- Metal centre of a moulded ABS drive wheel, which joins the wheel to its axle.
- z = 0 at the axle's outer end, positive inward. The wheel's outer face lies at z = 0.2 mm.
- Axle, hardened stainless steel: smooth, 3.79 mm, to z = 2.0; then a straight knurl, 3.88 to 3.96 mm over the crests, to z = 6.4. It enters from the inner side and must end flush.
- The wheel's hub, 11.6 mm across, is moulded round this part and needs at least 1.5 mm of wall.
- A fixed boss stands at z = 7.9 mm, and the wheel floats 0.2 mm each way.
- Carries 0.75 N m at a jam, and 16 N along the axle.
- It stays visible at the wheel's centre.
- Quantity: 300,000 a year.

The axle's knurl has to cut its way in, so this part must be softer than hardened steel yet much stronger than ABS. Brass C360 fits, and it turns complete from bar.

The bore is 3.8 mm, and is to be reamed to H7, 3.800 to 3.812 mm: a tighter one could stop the pilot, and a wider one costs the knurl its bite. That leaves at least 0.01 mm over the axle's pilot, which squares the wheel, while the knurl bites 0.03 to 0.08 mm deep on each side. A 0.3 mm lead-in starts the axle, and a 0.6 mm chamfer finishes the visible end.

At 6.4 mm long it uses nearly the whole knurl and still stops 1.5 mm short of the fixed boss. The outside is 7.7 mm, so the ABS round it is about 1.9 mm thick. A round groove 0.4 mm deep locks the insert endways in the plastic. A groove cannot stop it turning, so the outside is to be knurled within the 7.7 mm during turning. The edges are broken by 0.2 mm.

CAD program (CadQuery, mm):

```python
"""Hub insert. Z runs outward here; the brief's z = 0 lies at INSERT_TO, 37.6 mm."""

import cadquery as cq

WALL = 1.5
SEAM = 18.5
FLOOR = SEAM + WALL
LEAD_IN = 0.3
WHEEL_GAP = 1.4  # from the back of the gearbox to rim and tyre; the axle's float takes 0.2 of it
TYRE_FROM = FLOOR + WHEEL_GAP
TYRE_WIDTH = 16
WHEEL_FACE = TYRE_FROM + TYRE_WIDTH
INSERT_D, INSERT_BORE, INSERT_LENGTH, INSERT_EDGE, INSERT_MOUTH = 7.7, 3.8, 6.4, 0.2, 0.6
INSERT_TO = WHEEL_FACE + INSERT_EDGE
INSERT_FROM = INSERT_TO - INSERT_LENGTH
INSERT_GROOVE = (0.5, 0.4, INSERT_TO - 2.2)  # radius, depth and level of the round groove that anchors it


def turned(profile):
    """A round body from its (radius, level) corners."""
    return cq.Workplane("XZ").polyline(profile).close().revolve(360, (0, 0, 0), (0, 1, 0))


def insert_outside():
    r, edge, (groove, depth, level) = INSERT_D / 2, INSERT_EDGE, INSERT_GROOVE
    body = turned([(0, INSERT_FROM), (r - edge, INSERT_FROM), (r, INSERT_FROM + edge), (r, INSERT_TO - edge), (r - edge, INSERT_TO), (0, INSERT_TO)])
    ring = cq.Workplane("XZ").moveTo(r - depth + groove, level).circle(groove).revolve(360, (0, 0, 0), (0, 1, 0))
    return body.cut(ring)


def make_hub_insert():
    r = INSERT_BORE / 2
    bore = turned([(0, INSERT_FROM), (r + LEAD_IN, INSERT_FROM), (r, INSERT_FROM + LEAD_IN), (r, INSERT_TO - INSERT_MOUTH), (r + INSERT_MOUTH, INSERT_TO), (0, INSERT_TO)])
    return insert_outside().cut(bore)


result = make_hub_insert()
```
